This is the upright body of a small universal joint that aims a pipette. It must roll on a fixed bar and lock there, and it carries a swivelling spindle.

Datum: the swivel axis is z, y points rearward.

1. Bar: 7.96 mm, along y at x = 0, z = -7, with its front end at y = 5.5.
2. Locking the bar: an M3 thumbscrew with a 12 mm shank, which fingers tighten to about 430 N. It must hold 1.04 N m at friction of 0.15, and let the bar turn when eased.
3. Spindle: enters from below with a 4 mm shank and a 20° cone, 8 mm across at z = -18 and 6 mm at z = -12.3. It is drawn up with about 470 N.
4. Cap: 16 mm across, sits at z = 15.5 with two M2 screws at x = ±5.5.
5. It hangs on a light slide, so mass counts.
6. 200 a year.

Bar clamp, cone and cap seat all need true positions to one another, and mass counts, so I mill the column from 6061.

The bar's clamp is a boss 12.6 mm wide with an 8 mm bore. One 1.5 mm slit opens the bore upward. A second frees the left jaw from the column, because a jaw still joined to it could not close. The 2 mm left under the bore is the hinge. The screw sits at z = 0, 12 mm above that hinge, and the bar 5 mm above it, so 430 N becomes about 1,030 N on the bar. That holds 2 x 0.15 x 1,030 x 4 = 1.2 N m, more than the 1.04 asked.

The column is 8 mm square, with a 4.1 mm hole for the shank. Its foot grows to 10 mm, which leaves 1 mm of metal round the cone's 8 mm mouth. The seat is relieved to 6.8 mm deep, so the spindle's cone bears along its full length.

On top, a 3 mm flange is tapped M2 for the cap.

CAD program (build123d, mm):

```python
"""Joint column. Its boss is a clamp on the bar: one slit opens it, a second frees the left jaw from the column, and the M3 thumbscrew draws it shut."""

from math import radians, tan
from typing import NamedTuple
from build123d import *

LEAD_IN = 0.3
PITCH = {2: 0.4, 2.5: 0.45, 3: 0.5, 4: 0.7, 5: 0.8, 8: 1.25}
CLEAR = {2: 2.4, 2.5: 2.9, 3: 3.4}
LOOSE = 0.1  # on the diameter of a drilled seat
SEAT_ANGLE = 20  # of the lapped cone that locks the swivel: just too blunt to stick
POINT = tan(radians(31))  # a drill's point, height to radius
X, Y, Z = Vector(1, 0, 0), Vector(0, 1, 0), Vector(0, 0, 1)
JOINT_BAR_D = 8
BAR_DROP = 7
COLUMN_W, COLUMN_BOTTOM, COLUMN_TOP, COLUMN_FOOT = 8, -18, 15.5, (10, 8)
JOINT_BOSS, SLIT = (12.6, 12, (-BAR_DROP - 6, 3.2)), 1.5  # width, rear face, bottom and top
JOINT_CAP_D = 16
JOINT_CAP_SCREWS = (-5.5, 5.5)
SWIVEL_D = 4
SWIVEL_CONE = (8, 6, 6.8)


class Bore(NamedTuple):
    """A hole: plain, tapped, reamed or flat-bottomed. core is the drilled depth of a blind hole, sink its countersink."""
    at: tuple
    along: Vector
    d: float
    depth: float
    kind: str = "drill"
    core: float = 0
    sink: float = 0

    @property
    def drill(self):
        return round({"tap": self.d - PITCH.get(self.d, 0), "ream": self.d - 0.2}.get(self.kind, self.d) * 20) / 20


def section(*corners):
    """The half section of a turned shape, through corners (diameter, z) or (diameter, z, chamfer)."""
    spots = [Vector(c[0] / 2, c[1]) for c in corners]
    points = []
    for k, (corner, spot) in enumerate(zip(corners, spots)):
        beside = (spots[k - 1], spots[(k + 1) % len(spots)])
        points += [spot + (other - spot).normalized() * corner[2] for other in beside] if len(corner) > 2 else [spot]
    with BuildSketch(Plane.XZ) as sketch:
        Polygon(*points, align=None)
    return sketch.sketch


def cut(bores):
    """Sinks these holes into the part being built."""
    for b in bores:
        mouth = [(b.sink + 0.04, 0.02), (b.d, (b.d - b.sink) / 2)] if b.sink else [(b.d, 0.02)]
        floor = [(b.drill, -b.depth)] * (b.core > b.depth) + [(b.drill, -b.core)] * (b.core > b.depth) + [(0, -b.core - b.drill / 2 * POINT)] if b.core else [(0, -b.depth)]
        cutter = Solid.revolve(section((0, 0.02), *mouth, (b.d, -b.depth), *floor).face(), 360, Axis.Z)
        add(facing(b.at, -b.along) * cutter, mode=Mode.SUBTRACT)


def block(x, y, z, mode=Mode.ADD):
    """A box between the pairs x, y and z."""
    with Locations((min(x), min(y), min(z))):
        Box(*(abs(b - a) for a, b in (x, y, z)), align=Align.MIN, mode=mode)


def facing(at, way):
    return Location(Plane(at, z_dir=way))


def half(width):
    return -width / 2, width / 2


def cone_depth(seat):
    """The length of a locking cone, from its seat's mouth to its small end."""
    return (seat[0] - seat[1]) / 2 / tan(radians(SEAT_ANGLE / 2))


def cone_seat(at, way, seat):
    """Sinks a locking cone's seat into the part being built; way points out of it."""
    mouth_d, end_d, depth = seat
    add(facing(at, way) * Solid.revolve(section((0, 0), (mouth_d, 0), (end_d, -cone_depth(seat)), (end_d, -depth), (0, -depth)).face(), 360, Axis.Z), mode=Mode.SUBTRACT)


BAR_FRONT = COLUMN_W / 2 + SLIT
DISC_Y = (BAR_FRONT + JOINT_BOSS[1]) / 2
COLUMN_HEAD_T, JAW_X = 3, JOINT_BOSS[0] / 2
BAR_SEAT = Bore((0, JOINT_BOSS[1], -BAR_DROP), -Y, JOINT_BAR_D, JOINT_BOSS[1] - BAR_FRONT, sink=JOINT_BAR_D + 2 * LEAD_IN)
COLUMN_BORES = [Bore((0, 0, COLUMN_TOP), -Z, SWIVEL_D + LOOSE, COLUMN_TOP - COLUMN_BOTTOM), *(Bore((x, 0, COLUMN_TOP), -Z, 2, COLUMN_HEAD_T, "tap") for x in JOINT_CAP_SCREWS)]
JAW_BORES = [Bore((-JAW_X, DISC_Y, 0), X, CLEAR[3], JAW_X - SLIT / 2), Bore((JAW_X, DISC_Y, 0), -X, 3, JAW_X - SLIT / 2, "tap")]

width, rear, (bottom, top) = JOINT_BOSS
with BuildPart() as column:
    block(half(COLUMN_W), half(COLUMN_W), (COLUMN_BOTTOM, COLUMN_TOP))
    block(half(COLUMN_FOOT[0]), half(COLUMN_FOOT[0]), (COLUMN_BOTTOM, COLUMN_BOTTOM + COLUMN_FOOT[1]))
    block((-JOINT_CAP_D / 2, JOINT_CAP_D / 2 + 1), half(COLUMN_W), (COLUMN_TOP - COLUMN_HEAD_T, COLUMN_TOP))
    block(half(width), (COLUMN_W / 2, rear), (bottom, top))
    block(half(SLIT), (BAR_FRONT, rear), (-BAR_DROP, top), Mode.SUBTRACT)
    with BuildSketch(Plane.YZ.offset(SLIT / 2)):
        with Locations((BAR_FRONT - SLIT / 2, (bottom + top) / 2)):
            SlotCenterToCenter(top - bottom, SLIT, rotation=90)
    extrude(amount=-width, mode=Mode.SUBTRACT)
    cut([BAR_SEAT, *COLUMN_BORES, *JAW_BORES])
    cone_seat((0, 0, COLUMN_BOTTOM), -Z, SWIVEL_CONE)

result = column.part
```
